- Bearing block under one journal of a pump's rocking cradle; one stands on each side of the shaft.
- Datum: the flat iron bed in the housing, which can be drilled and tapped. The cradle's pivot axis lies 69 mm above it.
- It carries a loose bronze shell: outer radius 52 mm about the pivot, 19 mm wide, 76° of arc, open side up.
- A 16 mm dowel stands 12 mm out of the bed, midway under the shell. Its 10 mm peg reaches 18.5 mm above the bed, to key the shell.
- Load: up to 76 kN toward the bed. Along the bed, across the pivot, 19 kN from the tilted pistons and 9 kN from friction in the shell.
- Room: the cradle's flank moves past 12.8 mm from the shell's middle, on the shaft side. The bed is 96 mm long and 36 wide, with round ends: four 36 mm spot faces in a row, 20 mm apart, sunk 2 mm in the cast floor.
- Submerged in oil. 4,000 a year.

Both forces must reach the housing without the block shifting, as the cradle's alignment depends on it. I mill it from C45.

The base is 85 x 25 mm. Less its holes that is 1,856 mm², so 76 kN makes 41 MPa on the iron bed on average. But the 19 kN acts at the pivot, 69 mm up, and the 9 kN at the journal's surface, 19 mm up. Their 1,480 Nm shift the load 19.5 mm toward one end, which sees about 95 MPa. Ductile iron yields above 200 MPa, so the bed holds. The width leaves 0.3 mm to the cradle's flank, and the corners clear the bed's round rim by 0.3 mm.

The seat is bored to 52.02 mm radius and reaches about 40° to each side, so it backs the shell almost to its ends. At its lowest point 17 mm of steel remain.

The dowel is pressed into a 15.97 mm hole, 12 mm deep, and takes the 28 kN along the bed. A 10.2 mm hole lets its peg through to the shell.

Two M6 screws, 75 mm apart, only clamp. If they had to take the side load, they would see 28 kN / 40 mm² = 700 MPa. Their heads sit in 12 mm notches at the ends, on 10 mm of steel, clear of the shell.

The model, in build123d:

```python
"""Saddle."""

from collections import namedtuple
from math import radians, tan
from build123d import *

PLAY = 0.04  # running play on the diameter; half of it is added to the seat's radius
PIN_GRIP = 0.03  # undersize reamers for pressed dowels
BED_X = 24
PIVOT_X = 93
JOURNAL_R = 50
SHELL_T = 2
SADDLE_L = 85
SADDLE_W = 25
SADDLE_H = 29
SADDLE_SCREW_Z = 37.5
SADDLE_GRIP = 10
SADDLE_NOTCH = 12
DOWEL_D, DOWEL_GRIP, PEG_D, PEG_H = 16, 12, 10, 1.5  # the saddle's dowel takes the side force, and its peg keys the shell
SEAT_R = JOURNAL_R + PLAY / 2 + SHELL_T
LEAD_L = 1  # 30 degree entry cones for holes; this part has none
LEAD = LEAD_L * tan(radians(30))
Drilling = namedtuple("Drilling", "name mouths way d depth tap sink ream lead", defaults=(None, None, False, False))
POINT = 0.18
REAM_STOCK = 0.2
REAM_ROOM = 0.5
WAYS = {"+X": (1, 0, 0), "-X": (-1, 0, 0), "+Y": (0, 1, 0), "-Y": (0, -1, 0), "+Z": (0, 0, 1), "-Z": (0, 0, -1)}
SADDLE_DOWEL = [(DOWEL_D / 2 - 0.5, -DOWEL_GRIP), (DOWEL_D / 2, 1 - DOWEL_GRIP), (DOWEL_D / 2, DOWEL_GRIP - 1), (DOWEL_D / 2 - 0.5, DOWEL_GRIP),
                (PEG_D / 2, DOWEL_GRIP), (PEG_D / 2, PIVOT_X - BED_X - SEAT_R + PEG_H)]


def turned(outline, *grooves):
    """Solid of revolution about z under an outline."""
    points = [(0, outline[0][1]), *outline, (0, outline[-1][1]), (0, outline[0][1])]
    with BuildPart() as part:
        with BuildSketch(Plane.XZ):
            with BuildLine():
                for a, b in zip(points, points[1:]):
                    if len(b) == 3:
                        RadiusArc(a[:2], b[:2], -b[2])
                    elif a[:2] != b:
                        Line(a[:2], b)
            make_face()
            for root, z, width in grooves:
                with Locations((root, z)):
                    Rectangle(root, width, align=Align.MIN, mode=Mode.SUBTRACT)
        revolve(axis=Axis.Z)
    return part.part


def drilled(holes, point=POINT):
    """What the drills, taps and counterbores of these holes take away."""
    cuts = []
    for hole in holes:
        steps = [(s[0], s[-1]) for s in (hole.sink, hole.tap) if s] + [(hole.d, hole.depth)]
        if hole.ream:
            steps.append((hole.d - REAM_STOCK, hole.depth + REAM_ROOM))
        tops = [0] + [depth for _, depth in steps]
        outline = [(d / 2, z) for (d, depth), top in zip(steps, tops) for z in (top, depth)]
        if hole.lead:
            outline[:1] = [(outline[0][0] + LEAD, 0), (outline[0][0], LEAD_L)]
        tool = turned(outline + [(0, tops[-1] + point * steps[-1][0])])
        cuts += [Plane(mouth, z_dir=WAYS[hole.way]) * tool for mouth in hole.mouths]
    return cuts


SADDLE_HOLES = [Drilling("screws", [(s * SADDLE_SCREW_Z, 0, 0) for s in (-1, 1)], "+Z", 6.6, SADDLE_GRIP + 1),
                Drilling("peg", [(0, 0, 0)], "+Z", PEG_D + 0.2, SADDLE_DOWEL[-1][1])]
DOWEL_SEAT = Drilling("dowel seat", [(0, 0, 0)], "+Z", DOWEL_D - PIN_GRIP, DOWEL_GRIP)

with BuildPart() as part:
    with BuildSketch(Plane.XZ):
        Rectangle(SADDLE_L, SADDLE_H, align=(Align.CENTER, Align.MIN))
        with Locations((0, PIVOT_X - BED_X)):
            Circle(SEAT_R, mode=Mode.SUBTRACT)
    extrude(amount=SADDLE_W / 2, both=True)
    with BuildSketch(Plane.XY.offset(SADDLE_GRIP)):
        for s in (-1, 1):
            SlotCenterPoint((s * SADDLE_L, 0), (s * SADDLE_SCREW_Z, 0), SADDLE_NOTCH)
    extrude(amount=SADDLE_H, mode=Mode.SUBTRACT)
    add(drilled([*SADDLE_HOLES, DOWEL_SEAT], point=0), mode=Mode.SUBTRACT)

result = part.part
```
